- Middle stage of a slow steering gear in a pool cleaner. Datum: the boss face on its shaft, x outward.
- Shaft: fixed, stainless, 6 mm. A clip closes the space at x 14.6.
- Driven by a 10-tooth pinion, shifted +0.4, at 33 mm centres, x 7.8 to 15.8.
- Drives a 44-tooth wheel, shifted -0.4, at 40.5 mm centres, x 0.8 to 6.8.
- All teeth: module 1.5, 20 degrees, with generous backlash for sand.
- Torque 0.23 N m at 3 rpm.
- It runs in chlorinated water without grease, 40,000 a year.

The centre distances settle the tooth counts: 2 x 33 / 1.5 - 10 = 34 for the wheel, and 2 x 40.5 / 1.5 - 44 = 10 for the pinion. Both are one acetal moulding, so no key has to carry the torque between them.

Ten teeth would be undercut at the root, so the pinion is shifted out by 0.4 and the wheel in by the same. The pinion's teeth see 0.23 / 0.0075 = 31 N. It is 8 mm wide and covers the whole 6 mm face of its partner; the wheel is 6 mm wide.

The wheel is dished to a 2.5 mm web between hub and rim, which avoids a thick section that would sink and warp. The bore starts at 6.2 mm, opens with draft and has a lead-in at both ends. The piece is 14 mm long, which leaves 0.6 mm of end play.

CAD program (build123d, mm):

```python
"""Centre sprocket. Its shaft runs along Z, and z is the brief's x plus 41.2: the boss face lies at z 41.2, and the piece starts 0.3 beyond it, in the middle of its end play."""

from math import acos, cos, degrees, pi, radians, sin, tan
from build123d import *

WALL, DRAFT = 2.5, 0.5
LEAD_IN = 0.6
AXLE_D = 6
RUNNING_D = AXLE_D + 0.2
MODULE, PRESSURE_ANGLE, SHIFT, BACKLASH = 1.5, 20, 0.4, 0.3
PINION_TEETH = 10
WHEEL_TEETH = 34
WHEEL_W = 6
PINION_W = 8
HUB_D = 11
CENTRE_X = 49.5
HUB_X = CENTRE_X - PINION_W


def slope(height, angle=DRAFT):
    return height * tan(radians(angle))


def on_circle(r, angle):
    return Vector(r * cos(radians(angle)), r * sin(radians(angle)))


def steps(a, b, count):
    return [a + (b - a) * k / (count - 1) for k in range(count)]


def cone(d, z0, z1, draft=DRAFT):
    """A drafted post of diameter d at z0 that narrows toward z1."""
    return Solid.make_cone(d / 2, d / 2 - slope(abs(z1 - z0), draft), abs(z1 - z0), Plane((0, 0, z0), z_dir=(0, 0, z1 - z0)))


def half_section(*points):
    """A sketch of (radius, height) points, to be revolved about Z."""
    return Face(Wire.make_polygon([(r, 0, z) for r, z in points]))


def eased_bore(d, z0, z1):
    """A drafted bore of diameter d at z0, with a lead-in at each end."""
    low, high = d / 2, d / 2 + slope(z1 - z0 - LEAD_IN)
    return Solid.revolve(half_section((0, z0), (low + LEAD_IN, z0), (low, z0 + LEAD_IN), (high, z1 - LEAD_IN), (high + LEAD_IN, z1), (0, z1)), 360, Axis.Z)


def gear_outline(teeth, z):
    """Involute teeth, the first on +X."""
    shift = tooth_shift(teeth)
    pitch, angle = MODULE * teeth / 2, radians(PRESSURE_ANGLE)
    base, root, tip = pitch * cos(angle), root_radius(teeth), pitch + MODULE * (0.95 + shift)
    thickness = MODULE * (pi / 2 + 2 * shift * tan(angle)) - BACKLASH / 2
    involute = lambda a: tan(a) - a
    flank = [(r, degrees(thickness / (2 * pitch) + involute(angle) - involute(acos(base / r)))) for r in steps(max(base, root + 0.5), tip, 3)]
    foot, step, edges = flank[0][1] + degrees(0.1 / root), 360 / teeth, []
    for k in range(teeth):
        rise, fall = ([on_circle(r, k * step + side * a) for r, a in [(root, foot), *flank]] for side in (-1, 1))
        edges += [Edge.make_line(*rise[:2]), Edge.make_three_point_arc(*rise[1:]), Edge.make_line(rise[-1], fall[-1]),
                  Edge.make_three_point_arc(*fall[:0:-1]), Edge.make_line(fall[1], fall[0]), Edge.make_line(fall[0], on_circle(root, (k + 1) * step - foot))]
    return Face(Wire(edges)).moved(Location((0, 0, z)))


def tooth_shift(teeth):
    """Pinions are shifted out and wheels in."""
    return SHIFT if teeth < WHEEL_TEETH else -SHIFT


def root_radius(teeth):
    return MODULE * (teeth / 2 - 1.25 + tooth_shift(teeth))


def rim_radius(teeth):
    return root_radius(teeth) - 2.6


def dish(teeth, x):
    """Section of the recess between a wheel's hub and its rim."""
    rim = rim_radius(teeth)
    return half_section((HUB_D / 2 + 0.1, x + WALL), (rim - 0.1, x + WALL), (rim, x + WHEEL_W), (HUB_D / 2, x + WHEEL_W))


x = CENTRE_X
hub_x = HUB_X

with BuildPart() as gear:
    extrude(gear_outline(WHEEL_TEETH, x), WHEEL_W, dir=(0, 0, 1))
    extrude(gear_outline(PINION_TEETH, x - PINION_W), PINION_W, dir=(0, 0, 1))
    add(cone(HUB_D - 1, x, hub_x))
    revolve(dish(WHEEL_TEETH, x), Axis.Z, mode=Mode.SUBTRACT)
    add(eased_bore(RUNNING_D, hub_x, x + WHEEL_W), mode=Mode.SUBTRACT)

result = gear.part
```
